The end of a linkage that measures how far an index finger curls has to sit on that finger without rocking or sliding. This part joins the two.

From the linkage pin's axis, at mid-width, with x along the finger toward the wrist (mm):
- finger: 14 to 22 thick, its axis 13.3 below the pin when it is 16.8 thick; the strap's middle lies 2.8 ahead of the pin;
- strap: elastic hook and loop, 5 wide and 1.3 thick, closed round the finger;
- link: 3.2 thick, 4.2 deep, with a foot of radius 2.4 that turns on the plain half of a 2 mm steel pin, 12 long, whose other half is grooved to bite into plastic;
- the link swings from 173.5° to −16.5°, measured from the wrist direction over the top, and must stop there;
- normal pull about 1 N; knocks of 20 N from the side;
- bare skin, sweat; 200 a year.

A closed ring would fit one finger size. A small bridge that the strap draws down fits them all, so the part only needs a sole, a strap tunnel and a fork.

The sole is hollowed to a radius of 8.4 mm, between those of the thinnest finger (7 mm) and the thickest (11 mm). A thin finger bears on its middle and a thick one on its edges; either way the gap is about 0.4 mm at most, which the flesh fills as the strap is drawn tight. It is 1 mm thick, and the strap runs over it in a tunnel 5.4 mm wide, so the pull presses the sole straight onto the finger. The bridge is 15 mm across the finger and 9.3 mm along it; its hollow meets the finger over about 10 × 8 mm, against rocking.

Two gabled cheeks hold the pin, with a 3.7 mm gap for the 3.2 mm link. The ends of the fork's floor are cut to the link's two end angles and stop it there.

It is printed in solid PETG on its front face, which is flat right across the bridge, with support under the gables' slopes, so that the beads run round the sole and up the cheeks. Both cheeks are drilled in line: one grips the pin, the other is opened to 2.1 mm. The 20 N knock is still to be tested.

CAD program (build123d, mm):

```python
"""Finger ring. The ring's bridge, with two gabled cheeks. Its pin lies along z at the origin, the finger along x below it."""

import math
from build123d import *

def polar(reach, angle, start=(0, 0)):
    return start[0] + reach * math.cos(math.radians(angle)), start[1] + reach * math.sin(math.radians(angle))


PLAY = 0.3  # between printed faces that only pass each other
LEAD_IN = 0.3
ON_BASE = (Align.CENTER, Align.CENTER, Align.MIN)
J3_RANGE = (-60, 130)
SHORT_L, SHORT_ANGLE = 38.7, 70.3
SHORT_DEPTH = 4.2
KNEE_REACH = 32
KNEE_ANGLE = 133
LINK_T = 3.2
SIDE_PLAY = 0.25
PIN_TIGHT = 1.984
PIN_FREE = 2.1
FOOT_R = 2.4
RING_AHEAD, RING_DROP, RING_TILT = 2.8, 13.3, 11  # from the pin to the middle of the ring
BRIDGE_L, BRIDGE_FRONT, BRIDGE_BACK, BRIDGE_TOP, BRIDGE_LOW, GABLE = 15, -6.8, 2.5, 2.5, -6.4, 2.4
SOLE_R, SOLE_T, STRAP_ROOM = 8.4, 1, 0.2  # the bridge rests on the finger with a sole, over which the strap runs
STRAP_W = 5
STRAP_T = 1.3
KNEE = polar(KNEE_REACH, KNEE_ANGLE)
SHIN_ANGLE = SHORT_ANGLE + math.degrees(math.atan2(KNEE[1], KNEE[0] + SHORT_L))  # of the short link where it leaves the ring


def outline(corners, inset=0):
    """A polygon of (x, y, radius) corners, or what lies so far inside it."""
    with BuildSketch() as shape:
        Polygon(*[c[:2] for c in corners], align=None)
        for x, y, radius in corners:
            if radius:
                fillet(shape.vertices().sort_by_distance((x, y))[0], radius)
        if inset:
            offset(amount=-inset)
    return shape.sketch


def bore(d, z0, z1, mouths=()):
    """A hole along z at the current locations, with a lead-in at each of the mouths' heights."""
    with Locations((0, 0, z0)):
        Cylinder(d / 2, z1 - z0, align=ON_BASE, mode=Mode.SUBTRACT)
    for z in mouths:
        with Locations(Location((0, 0, z), (0 if z == z0 else 180, 0, 0))):
            Cone(d / 2 + LEAD_IN, d / 2, LEAD_IN, align=ON_BASE, mode=Mode.SUBTRACT)


front, back = (SHIN_ANGLE - RING_TILT - end for end in J3_RANGE)
seats = [polar(reach, angle, polar(SHORT_DEPTH / 2, angle + side)) for angle, side, reaches in ((front, 90, (BRIDGE_L, 0)), (back, -90, (0, BRIDGE_L))) for reach in reaches]
with BuildPart() as ring:
    with BuildSketch():
        add(outline([(BRIDGE_FRONT, BRIDGE_LOW, 0.6), (BRIDGE_BACK - 0.6 * GABLE, BRIDGE_LOW, 0.6), (BRIDGE_BACK, BRIDGE_LOW + 1.5 * GABLE, GABLE), (BRIDGE_BACK, BRIDGE_TOP, GABLE),
                     (BRIDGE_FRONT + GABLE, BRIDGE_TOP, 0.6), (BRIDGE_FRONT, BRIDGE_TOP - 1.5 * GABLE, 0.6)]))
    extrude(amount=BRIDGE_L / 2, both=True)
    chamfer([edge for face in ring.faces().filter_by(Plane.XY) for edge in face.edges()], LEAD_IN)
    with Locations(Plane.YZ * Pos(-RING_DROP, 0)):
        bore(2 * SOLE_R, BRIDGE_FRONT, BRIDGE_BACK, mouths=[BRIDGE_FRONT, BRIDGE_BACK])
    with BuildSketch(Plane.YZ.offset(-RING_AHEAD)):  # tunnel for the strap
        with Locations((-RING_DROP, 0)):
            Circle(SOLE_R + SOLE_T + STRAP_T + STRAP_ROOM)
            Circle(SOLE_R + SOLE_T, mode=Mode.SUBTRACT)
    extrude(amount=STRAP_W / 2 + STRAP_ROOM, both=True, mode=Mode.SUBTRACT)
    with BuildSketch():  # fork; the short link lands on the ends of its floor
        Polygon(*seats, (0, BRIDGE_L), align=None)
        Circle(FOOT_R + PLAY)
        with Locations((-RING_AHEAD, SOLE_R + SOLE_T + STRAP_T / 2 - RING_DROP)):
            Rectangle(STRAP_W + 2 * STRAP_ROOM, BRIDGE_L, align=(Align.CENTER, Align.MIN))
    extrude(amount=LINK_T / 2 + SIDE_PLAY, both=True, mode=Mode.SUBTRACT)
    bore(PIN_FREE, -BRIDGE_L / 2, 0, mouths=[-BRIDGE_L / 2])
    bore(PIN_TIGHT, 0, BRIDGE_L / 2)

result = ring.part
```
